In a robot vacuum's dust drawer, a pleated fine filter clogs quickly if lint reaches it. We want a washable first stage in front of it.

Both sit in a plastic tray, measured from its floor. The tray is 78.7 × 43.2 mm inside at the floor, 78.9 × 43.4 mm at the rim, and 9.2 mm deep. The floor is a grid with windows of 7.8 × 8.4 mm, through which the dusty air enters. The fine filter is a cartridge 7.2 mm high, pressed in on top, and must end level with the rim.

Up to 7 l/s of air passes. No air may slip past at the edges. The owner takes the part out, rinses it and puts it back. Yearly need is 100,000, and spares will be sold.

Open-cell foam catches lint, lets air through and can be rinsed. The cartridge leaves 9.2 - 7.2 = 2 mm above the tray's floor, so the sheet is 2 mm thick.

It is cut to 79.3 × 43.8 mm, 0.6 mm larger each way than the tray's floor. The edges are squeezed against the walls, so air has no gap to slip through, and the sheet stays put while the cartridge goes in.

Spread over the sheet's 3,400 mm², 7 l/s is 2 m/s on average; the grid's bars raise that at its windows. The grid carries the foam below and the cartridge holds it from above, so it needs no frame or glue and comes out by hand. A plain rectangle is cut by die from sheet, which also keeps spares cheap.

The model, in FreeCAD:

```python
"""Filter foam."""

import FreeCAD as App
import Part
from FreeCAD import Vector

FILTER = (-79, 2.5, -93.5, -47.5)

FRAME_WALL, FOAM_T = 1.3, 2


def make_filter_foam():
    inset = FRAME_WALL - 0.2
    x0, x1 = FILTER[0] + inset, FILTER[1] - inset
    y0, y1 = FILTER[2] + inset, FILTER[3] - inset
    return Part.makeBox(x1 - x0, y1 - y0, FOAM_T, Vector(x0, y0, 0))


result = make_filter_foam()
Part.show(result)
```
